Design the back housing for half a wall-mounted busbar enclosure; 6,000 a year. Outline 320 x 640 mm; heights from the wall.

- Six openings, at least 220 x 80 mm clear, one centred on each 320 mm of edge, at 58 mm.
- Identical boxes butt there, sealed by foam loops 4.2 mm wide, 6 mm high. Wedges 107 mm long overall enter from the front, 134 mm either side of each opening's centre, hooking 4 mm behind both edges.
- The cover lands at 128 mm on four corners, 295 x 615 mm apart, with 14 x 3 mm screws. It presses foam 4.7 mm wide, 6.5 mm high, which passes inside those corners.
- Bar supports land at 17 mm, on 4.8 mm thread-forming screws 250 mm apart, reaching 13 mm down.
- Wall screws: 4.5 mm.

No inside metal may reach outside. IK08, 960 °C glow wire, -25 to 40 °C.

Impact in frost, insulation and the glow wire point to flame-retardant polycarbonate, injection moulded with four side slides for the openings.

The floor is 4 mm. The walls must hold openings, foam and wedges, so they are deep but hollow, cored from back and front; a solid wall would sink. Left and top faces have a foam groove 4 mm deep, right and bottom a 3 mm ridge, so one moulding joins to itself. Beside each opening, slits lead to 1° ramps for the wedges. A 3 mm peg and a socket at each opening align neighbours.

Corner posts, 19.6 mm across, carry the cover's thread. A 6 mm hole in each post's floor gives the wall screws 0.75 mm of float. The cover's foam groove, 5 mm wide, cuts across inside the posts, so these holes stay outside the seal.

Floor bosses have 4.3 mm pilots that stop 3 mm short of the wall, which keeps their screws insulated.

The model, in build123d:

```python
"""Base."""

from math import sqrt
from build123d import *

DRAFT = 0.5
SMALL_DRAFT = 1.5  # on short walls
CORE_R = 2
MODULE = 320
HALF = MODULE / 2
BASE_H, FLOOR, FLOOR_R = 128, 4, 1.5
ROOM_IN = 19  # sizes named _IN count inward from the flange faces
DOME_D, DOME_H = 30, 1.5
POST_IN, POST_D = 12.5, 19.6
NOTCH, NOTCH_ROOT = 17, 14
FOOT_R, FOOT_H = 14, 5
WALL_HOLE = 6  # 4.5 mm wall screws float 0.75 each way, outside the seal
THREAD_D, THREAD_CORE, THREAD_PITCH, THREAD_L = 14, 12.2, 3, 21  # shallow round thread of the cover screws
THREAD_TOP, THREAD_MOUTH = 125, 17.5  # a funnel leads the screw in
THREAD_END = THREAD_TOP - THREAD_L - THREAD_PITCH
SEAL_IN, SEAL_STEP, SEAL_CUT, SEAL_R = 5, 10, 48, 6
SEAL_W = 5
SEAL_FLOOR = 122.5
RIM_IN, RIM_TOP, RIM_UNDER, RIM_WALL = 9, 130, 119.5, 1.5
TROUGH_FLOOR, TROUGH_R = 107.5, 0.6
LIP_TOP, LIP_W = 120, 1.5  # the lip runs on across each corner as a ledge
FLANGE_Z = 58
OPENING, OPENING_R = (245, 92), 1.5
SILL_IN, SILL_DEEP = 6, 8  # coring behind each opening
MOUTH, MOUTH_DEEP = (249, 96), 5
NIB_W, NIB_PITCH = 3, 100
GASKET, GASKET_R, GASKET_W = (261, 108), 7, 4.5
GASKET_DEEP, CORING, CORING_AT = 4, (8, 1.5), 119
RIDGE_W, RIDGE_GROOVE_W = 3, 5.4  # the ridge of a plain face presses into its neighbour's gasket
CHANNEL_L, CHANNEL_Z, CHANNEL_DEEP, BAND_DEEP = 222, 114, 6, 0.8
POCKET_FROM, POCKET_TO, POCKET_TOP, POCKET_DEEP, POCKET_WALL = 112.5, 131, 123, 3.5, 1.2
WINDOW_AT, WINDOW_W, WINDOW_DEEP = 120, 10, 12
PEG_AT, PEG_Z, PEG_D, PEG_L, PEG_PLAY, SOCKET_L = 115, 120, 3, 2.5, 0.2, 4.6
LUG = [(POCKET_FROM, 117), (118.5, 117), (118.5, PEG_Z), (124, POCKET_TOP), (POCKET_FROM, POCKET_TOP)]
SLIT_AT, SLIT_W, SLIT_FROM, SLIT_DEEP = 136.7, 4.5, 2.5, 7.6
SKIN, WEB = 3, 2
CHAMBER_IN, CORNER_IN, CHAMBER_FROM, CHAMBER_TO = 16.5, 17.5, 19, 34.5
WAY_AT, WAY_W, WAY_IN, WAY_WALL_IN, WAY_R = 132.7, 11.4, 10.5, 11, 3
RAMP_IN, RAMP_ANGLE, RAMP_END = 5, 1, 12
LAND, LAND_HOLE, LAND_HOLE_IN, LAND_HOLE_PITCH = 3.5, 3, 7.5, 10
LAND_HOLES = [(side * (HALF - LAND_HOLE_IN), k * LAND_HOLE_PITCH) for side in (-1, 1) for k in (-1, 0, 1)]
GRID, BOSS_AT = 25, 125
BOSSES = [(x, middle + y) for middle in (HALF, -HALF) for x in range(-BOSS_AT, BOSS_AT + 1, GRID)
          for y in range(-BOSS_AT, BOSS_AT + 1, GRID) if BOSS_AT in (abs(x), abs(y))] + [(-BOSS_AT, 0), (BOSS_AT, 0)]
BOSS_D, BOSS_TOP, BOSS_DRAFT = 9, 17, 3
PILOT = 4.3  # 0.9 d, drafted to 0.85 d, so that the screw hardly spreads the boss
PILOT_END = 3  # blind, and clear of the screw's tip
BRACE_L, BRACE_TOP = 12, 11
EYE_D, EYE_IN, EYE_TOP, EYES = 8.4, 14.4, 122, 9
RIB_W, RIB_OUT, RIB_TOP = 1.5, 2, 125
RIBS_AT, TIES_AT = (-85, -35, 35, 85), (-2 * GRID, -40, 0, 40, 2 * GRID)
GASKETED = [Plane((-HALF, y, FLANGE_Z), (0, -1, 0), (-1, 0, 0)) for y in (HALF, -HALF)]
GASKETED += [Plane((0, MODULE, FLANGE_Z), (-1, 0, 0), (0, 1, 0))]
PLAIN = [Plane(Rot(Z=180) * face.location) for face in GASKETED]
FLANGES = GASKETED + PLAIN
QUARTERS = [(1, 1), (-1, 1), (-1, -1), (1, -1)]
POSTS = [(sx * (HALF - POST_IN), sy * (MODULE - POST_IN)) for sx, sy in QUARTERS]
FROM_EDGE = (Align.CENTER, Align.MIN)


def drafted(sketch, amount, angle=DRAFT, mode=Mode.ADD):
    """Extrudes a sketch with draft: it narrows away from its plane."""
    prisms = []
    for face, prism in zip(sketch.sketch.faces(), extrude(amount=amount, mode=Mode.PRIVATE).solids()):
        way = face.normal_at() * amount
        sides = [side for side in prism.faces() if abs(side.normal_at().dot(way.normalized())) < 0.5]
        prisms.append(prism.draft(sides, Plane(face.center(), z_dir=way), angle))
    add(prisms, mode=mode)


def pocket(sketch, amount, angle=DRAFT):
    drafted(sketch, amount, angle, Mode.SUBTRACT)


def core_edges(core):
    """The edges of a core, standing on its root, that form inside corners in the piece."""
    return [edge for edge in core.edges() - core.edges().group_by(Axis.Z)[0] if not edge.is_interior]


def level(z):
    return Plane.XY.offset(z)


def along_rim(z):
    """A level plane over each opening: x along the wall, y inward from the flange face."""
    return [Plane((face.origin.X, face.origin.Y, z), face.x_dir, (0, 0, 1)) for face in FLANGES]


def on_diagonals(inset):
    """A place in each corner, y pointing into the box."""
    return [Pos(sx * (HALF - inset), sy * (MODULE - inset)) * Rot(Z=135 + 90 * k) for k, (sx, sy) in enumerate(QUARTERS)]


def inset_box(inset):
    return MODULE - 2 * inset, 2 * MODULE - 2 * inset


def quartered(points):
    """An anticlockwise polygon, mirrored into all four quarters of the box."""
    with BuildSketch() as sketch:
        for sx, sy in QUARTERS:
            Polygon(*[(sx * x, sy * y) for x, y in points][::sx * sy], align=None)
    return sketch.sketch


def corner_cut(inset):
    """Where an outline parallel to the seal leaves the wall, counted from a module's edge."""
    return SEAL_CUT + (inset - SEAL_IN) * sqrt(2) - inset


def rim_outline(inset):
    x, cut = HALF - inset, corner_cut(inset)
    return quartered([(0, 0), (x - SEAL_STEP, 0), (x - SEAL_STEP, cut - SEAL_STEP), (x, cut),
                      (x, MODULE - cut), (HALF - cut, MODULE - inset), (0, MODULE - inset)])


def seal_outline(out):
    """All that lies inside the seal's line, grown outward."""
    with BuildSketch() as sketch:
        add(rim_outline(SEAL_IN))
        fillet(sketch.vertices(), SEAL_R)
        offset(amount=out)
    return sketch.sketch


def seal_band(out, width):
    with BuildSketch() as sketch:
        add(seal_outline(out))
        add(seal_outline(out - width), mode=Mode.SUBTRACT)
    return sketch.sketch


def gasket_band(width):
    """A band along the middle of a flange's groove."""
    with BuildSketch() as sketch:
        inset = (GASKET_W - width) / 2
        RectangleRounded(GASKET[0] - 2 * inset, GASKET[1] - 2 * inset, GASKET_R - inset)
        offset(amount=-width, mode=Mode.SUBTRACT)
    return sketch.sketch


def lugs():
    with BuildSketch() as sketch:
        Polygon(*[(x, z - FLANGE_Z) for x, z in LUG], align=None)
        mirror(about=Plane.YZ)
    return sketch.sketch


def base_room():
    with BuildPart() as room:
        with BuildSketch(level(RIM_TOP)) as outline:
            Rectangle(*inset_box(ROOM_IN))
            chamfer(outline.vertices(), RIM_IN + LIP_W + corner_cut(RIM_IN + LIP_W) - 2 * ROOM_IN)
        drafted(outline, FLOOR - RIM_TOP)
        fillet(room.edges().group_by(Axis.Z)[0], FLOOR_R)
    return room.part


def base_chambers():
    """The hollows behind the ways, cored from the back: one round each post, one in each mid-wall web."""
    side = [(WAY_WALL_IN, CHAMBER_TO), (CORNER_IN, CHAMBER_TO)]
    corner = [*side[::-1], (WAY_WALL_IN, WAY_WALL_IN), *[(b, a) for a, b in side]]
    middle = [(SKIN, 0), (SKIN, CHAMBER_FROM), (WAY_WALL_IN, CHAMBER_FROM), (WAY_WALL_IN, CHAMBER_TO),
              (CHAMBER_IN, CHAMBER_TO), (CHAMBER_IN, 0)]
    with BuildPart() as chambers:
        with BuildSketch() as corners:
            add(quartered([(HALF - a, MODULE - b) for a, b in corner]))
            fillet(corners.vertices(), CORE_R)
        drafted(corners, BASE_H)
        with BuildSketch() as middles:
            add(quartered([(HALF - a, b) for a, b in middle]))
            fillet(middles.vertices(), CORE_R)
        drafted(middles, BASE_H - LAND)

        # A relief under each ramp leaves the ledge that a wedge's barb snaps behind
        with BuildSketch(*along_rim(0)) as reliefs:
            with Locations((0, RAMP_IN)), GridLocations(2 * WAY_AT, 0, 2, 1):
                Rectangle(WAY_W, POST_IN - RAMP_IN, align=FROM_EDGE)
        drafted(reliefs, RAMP_END)
    return chambers.part


def base_ways():
    """The wedges' ways, cored from the front: their outer sides are the ramps."""
    with BuildPart() as ways:
        with BuildSketch(*along_rim(BASE_H)) as mouths:
            with GridLocations(2 * WAY_AT, 0, 2, 1):
                RectangleRounded(WAY_W, WAY_IN, WAY_R, align=FROM_EDGE)
        drafted(mouths, RAMP_END - BASE_H)
        with BuildSketch(level(BASE_H)) as ramps:
            Rectangle(*inset_box(RAMP_IN))
        drafted(ramps, -BASE_H, RAMP_ANGLE, Mode.INTERSECT)
    return ways.part


def base_slits():
    with BuildPart() as slits:
        with BuildSketch(*FLANGES) as outlines:
            with Locations((0, SLIT_FROM - FLANGE_Z)), GridLocations(2 * SLIT_AT, 0, 2, 1):
                Rectangle(SLIT_W, BASE_H, align=FROM_EDGE)
        drafted(outlines, -SLIT_DEEP, SMALL_DRAFT)
    return slits.part


def base_shell():
    """Floor, hollow walls, posts and rim."""
    with BuildPart() as shell:
        # Walls, notched for the posts, on a round-cornered foot
        with BuildSketch():
            add(quartered([(0, 0), (HALF, 0), (HALF, MODULE - NOTCH), (HALF - NOTCH_ROOT, MODULE - NOTCH_ROOT),
                           (HALF - NOTCH, MODULE), (0, MODULE)]))
        extrude(amount=BASE_H)
        with BuildSketch():
            RectangleRounded(*inset_box(0), FOOT_R)
        extrude(amount=FOOT_H)

        # Upstand of the rim, the trough behind its lip, and the room
        with BuildSketch(level(BASE_H)):
            add(seal_outline(0))
        extrude(amount=RIM_TOP - BASE_H)
        with BuildPart(mode=Mode.SUBTRACT) as trough:
            with BuildSketch(level(RIM_TOP)) as outline:
                add(rim_outline(RIM_IN))
            drafted(outline, TROUGH_FLOOR - RIM_TOP)
            with BuildSketch(level(TROUGH_FLOOR)) as lip:
                Rectangle(*inset_box(ROOM_IN - LIP_W))
            pocket(lip, LIP_TOP - TROUGH_FLOOR)
            fillet(trough.edges().group_by(Axis.Z)[0], TROUGH_R)
        add(base_room(), mode=Mode.SUBTRACT)

        # Coring of the walls
        add(base_chambers(), mode=Mode.SUBTRACT)
        add(base_ways(), mode=Mode.SUBTRACT)
        with BuildPart(mode=Mode.SUBTRACT) as sills:
            with BuildSketch(*along_rim(0)) as outlines:
                with Locations((0, SILL_IN)):
                    Rectangle(OPENING[0], CHAMBER_IN - SILL_IN, align=FROM_EDGE)
            drafted(outlines, SILL_DEEP, BOSS_DRAFT)
            fillet(core_edges(sills.part), CORE_R)

        # Posts, each tied to its corner by the walls of two ways
        with BuildSketch(level(BASE_H)) as posts:
            with Locations(*POSTS):
                Circle(POST_D / 2)
        drafted(posts, -BASE_H)
        with BuildSketch(level(THREAD_END)) as bores:
            with Locations(*POSTS):
                Circle(THREAD_CORE / 2)
        pocket(bores, FLOOR - THREAD_END)
        with Locations(level(BASE_H)), Locations(*POSTS):
            CounterBoreHole(WALL_HOLE / 2, THREAD_D / 2, BASE_H - THREAD_END)
        with Locations(level((BASE_H + THREAD_TOP) / 2)), Locations(*POSTS):
            Cone(THREAD_D / 2, THREAD_MOUTH / 2, BASE_H - THREAD_TOP, mode=Mode.SUBTRACT)

        # The gasket's groove bridges the chambers
        with BuildSketch(level(BASE_H)) as bridge:
            add(seal_band(SEAL_W / 2 + RIM_WALL, SEAL_W + RIM_WALL + 0.5))
        drafted(bridge, RIM_UNDER - BASE_H)
        with BuildSketch(level(RIM_TOP)) as groove:
            add(seal_band(SEAL_W / 2, SEAL_W))
        pocket(groove, SEAL_FLOOR - RIM_TOP)
        with Locations(level(BASE_H)), Locations(*LAND_HOLES):
            Hole(LAND_HOLE / 2, LAND)
    return shell.part


def gate_dome(diameter, height):
    with BuildPart() as dome:
        with BuildSketch(Plane.XZ):
            with BuildLine():
                TangentArc((0, height), (diameter / 2, 0), tangent=(1, 0))
                Polyline((diameter / 2, 0), (0, 0), (0, height))
            make_face()
        revolve(axis=Axis.Z)
    return dome.part


with BuildPart() as base:
    add(base_shell())

    # Flange openings: a rebated mouth with locating nibs, and the gasket grooves
    with BuildSketch(*FLANGES) as openings:
        RectangleRounded(*OPENING, OPENING_R)
    pocket(openings, -ROOM_IN - 2)
    with BuildSketch(*FLANGES) as mouths:
        RectangleRounded(*MOUTH, OPENING_R)
        with Locations((0, -MOUTH[1] / 2)), GridLocations(NIB_PITCH, 0, 3, 1):
            Rectangle(NIB_W, NIB_W, mode=Mode.SUBTRACT)
    pocket(mouths, -MOUTH_DEEP, SMALL_DRAFT)
    with BuildSketch(*GASKETED):
        add(gasket_band(GASKET_W))
    with BuildSketch(*PLAIN):
        add(gasket_band(RIDGE_GROOVE_W))
        add(gasket_band(RIDGE_W), mode=Mode.SUBTRACT)
    extrude(amount=-GASKET_DEEP, mode=Mode.SUBTRACT)

    # Slits for the connectors, and the channel under the rim
    add(base_slits(), mode=Mode.SUBTRACT)
    with BuildPart(mode=Mode.SUBTRACT):
        with BuildSketch(*FLANGES) as channels:
            with Locations((0, CHANNEL_Z - FLANGE_Z)):
                Rectangle(CHANNEL_L, RIM_UNDER - CHANNEL_Z, align=FROM_EDGE)
                with GridLocations(2 * WINDOW_AT, 0, 2, 1):
                    Rectangle(WINDOW_W, RIM_UNDER - CHANNEL_Z, align=FROM_EDGE)
            add(lugs(), mode=Mode.SUBTRACT)
            with Locations((0, GASKET[1] / 2 - GASKET_W)), GridLocations(2 * CORING_AT, 0, 2, 1):
                Rectangle(*CORING, align=FROM_EDGE)  # coring under the gasket
        drafted(channels, -WINDOW_DEEP)
        with BuildSketch():
            add(rim_outline(CHANNEL_DEEP))
        extrude(amount=BASE_H, mode=Mode.SUBTRACT)
    with BuildSketch(*FLANGES):
        with Locations((0, CHANNEL_Z - FLANGE_Z)):
            Rectangle(CHANNEL_L, BASE_H - CHANNEL_Z, align=FROM_EDGE)
    extrude(amount=-BAND_DEEP, mode=Mode.SUBTRACT)

    # A pocket at each front corner of the gasket; the peg on one lug enters the socket in the neighbour's
    with BuildSketch(*FLANGES):
        with GridLocations(POCKET_FROM + POCKET_TO, 0, 2, 1):
            Rectangle(POCKET_TO - POCKET_FROM, POCKET_TOP - FLANGE_Z, align=FROM_EDGE)
        RectangleRounded(*[size + 2 * POCKET_WALL for size in GASKET], GASKET_R + POCKET_WALL, mode=Mode.SUBTRACT)
        add(lugs(), mode=Mode.SUBTRACT)
        with Locations((-PEG_AT, PEG_Z - FLANGE_Z)):
            SlotOverall(SOCKET_L, PEG_D + PEG_PLAY)
    extrude(amount=-POCKET_DEEP, mode=Mode.SUBTRACT)
    with BuildPart() as pegs:
        with Locations(*FLANGES), Locations((PEG_AT, PEG_Z - FLANGE_Z)):
            Cylinder(PEG_D / 2, 2 * PEG_L)
        fillet(pegs.edges().filter_by(GeomType.CIRCLE), PEG_D / 4)

    # Floor: a square of blind bosses and a gate dome in each module
    with BuildSketch(level(BOSS_TOP)) as bosses:
        with Locations(*BOSSES):
            Circle(BOSS_D / 2)
    drafted(bosses, FLOOR - BOSS_TOP, -BOSS_DRAFT)
    with BuildSketch(level(BRACE_TOP)) as braces:
        with Locations(*on_diagonals(HALF - BOSS_AT)):
            Rectangle(WEB, BRACE_L, align=(Align.CENTER, Align.MAX))
    drafted(braces, FLOOR - BRACE_TOP, -DRAFT)
    with BuildSketch(level(BOSS_TOP)) as pilots:
        with Locations(*BOSSES):
            Circle(PILOT / 2)
    pocket(pilots, PILOT_END - BOSS_TOP)
    with Locations((0, HALF, FLOOR), (0, -HALF, FLOOR)):
        add(gate_dome(DOME_D, DOME_H))

    # Eyes and ribs in the troughs
    with BuildSketch(*along_rim(EYE_TOP)) as eyes:
        with Locations((0, EYE_IN)), GridLocations(GRID, 0, EYES, 1):
            Circle(EYE_D / 2)
    drafted(eyes, TROUGH_FLOOR - EYE_TOP, -DRAFT)
    for top, places in ((RIB_TOP, RIBS_AT), (EYE_TOP, TIES_AT)):
        with BuildSketch(*along_rim(top)) as ribs:
            with Locations(*[(x, RIM_IN) for x in places]):
                Rectangle(RIB_W, RIB_OUT, align=FROM_EDGE)
        drafted(ribs, TROUGH_FLOOR - top, -DRAFT)
    with BuildSketch(*along_rim(EYE_TOP)) as eye_holes:
        with Locations((0, EYE_IN)), GridLocations(GRID, 0, EYES, 1):
            Circle(PILOT / 2)
    pocket(eye_holes, TROUGH_FLOOR - EYE_TOP)

result = base.part
```
